This ring closes the underside of a pool cleaner's head, and a soft skirt turns on it. All heights are from the floor, radii from the inlet's axis.

The head's flat underside is at 17 mm. Four 6 mm bosses hang from it to 10.1 mm, at radius 38 mm and ±67.5° and ±112.5° from the front, with pilot holes for 2.9 × 9.5 mm screws with 2.4 mm heads. The skirt's hub has a 91 mm hole and is 3 mm thick, between 13.5 and 16.5 mm. A steel ring, 84.2 mm across with a 45 mm bore and 4 mm thick, notched from its edge to let the bosses through, must be clamped against the head. Below, a soft sole has to be changed by hand, without tools, and must not creep round.

Keep metal at least 6 mm off the floor and the water passage at 44 mm. When the hose is pulled, the skirt drags down with up to 71 N. Chlorinated water with sand. 30,000 a year.

A 90 mm journal in ASA gives the skirt's 91 mm hole half a millimetre all round, enough for sand to flush through. Its wall is 2.5 mm and its top meets the head at 17 mm. The flange's upper face at 13 mm leaves a 4 mm groove for the 3 mm hub, and the same 4 mm clamps the steel ring.

The flange is 104 mm across. Its edge is only 1.1 mm thick and steps back 2.2 mm above, so that a soft lip can hook over it.

Four cups drop below the flange to 8.6 mm. Each takes a boss from above and leaves a 1.5 mm floor, so the screw holds 8 mm in the boss and its head ends 6.2 mm off the floor. The cups' outsides also key the sole. Even if one screw took all 71 N, its thread would see only 71/(π × 2.9 × 8) = 1 MPa.

Everything draws straight up or down, so the injection mould needs no slides.

The part in build123d (millimetres):

```python
"""Bottom cover. The journal that the skirt turns on, and its lower flange, whose stepped rim takes the soft sole"""

from math import cos, radians, sin
from build123d import *

FOOTED = (Align.CENTER, Align.CENTER, Align.MIN)
FLANGE_Z = (17, 20.5)
FOOT_SCREW_R, FOOT_SCREW_ANGLES = 38, (67.5, 112.5, 247.5, 292.5)
BOSS_D = 6.2
SCREW_HOLE_D = 3.2
INLET_R, COVER_R, COVER_Z, JOURNAL_R, JOURNAL_WALL = 22, 52, (10.5, 13), 45, 2.5
COVER_RIM_T = 1.1
COVER_RIM_W = 2.2
SCREW_SEAT_Z, CUP_D, CUP_FLOOR = 8.6, 9.6, 1.5  # the cover's cups take the head's bosses


def polar(r, angle):
    return r * cos(radians(angle)), r * sin(radians(angle))


FOOT_SCREWS = [polar(FOOT_SCREW_R, a) for a in FOOT_SCREW_ANGLES]
FOOT_BOSS_Z = SCREW_SEAT_Z + CUP_FLOOR


def turned(points, arc=360):
    """The solid of revolution about Z of an outline of (radius, height)."""
    with BuildPart() as solid:
        with BuildSketch(Plane.XZ):
            Polygon(*points, align=None)
        revolve(revolution_arc=arc)
    return solid.part


low, high, top, inner = *COVER_Z, FLANGE_Z[0], JOURNAL_R - JOURNAL_WALL
step, seat = COVER_R - COVER_RIM_W, BOSS_D / 2 + 0.1
with BuildPart() as cover:
    with BuildSketch(Plane.XZ):
        Polygon((INLET_R + 0.8, low), (COVER_R - 0.4, low), (COVER_R, low + 0.4), (COVER_R, low + COVER_RIM_T), (step + 0.1, low + COVER_RIM_T + 0.3), (step, high),
                (JOURNAL_R, high), (JOURNAL_R - 0.1, top - 0.5), (JOURNAL_R - 0.6, top), (inner + 0.4, top), (inner, top - 0.4), (inner - 0.1, high), (INLET_R, high), (INLET_R, low + 0.8), align=None)
    revolve()
    cup_hole = turned([(0, SCREW_SEAT_Z), (SCREW_HOLE_D / 2, SCREW_SEAT_Z), (SCREW_HOLE_D / 2, FOOT_BOSS_Z), (seat - 0.05, FOOT_BOSS_Z), (seat, high - 0.4), (seat + 0.4, high), (0, high)])
    with Locations(*[(x, y, SCREW_SEAT_Z) for x, y in FOOT_SCREWS]):
        Cone(CUP_D / 2 - 0.4, CUP_D / 2, low - SCREW_SEAT_Z, align=FOOTED)
    with Locations(*FOOT_SCREWS):
        add(cup_hole, mode=Mode.SUBTRACT)

result = cover.part
```
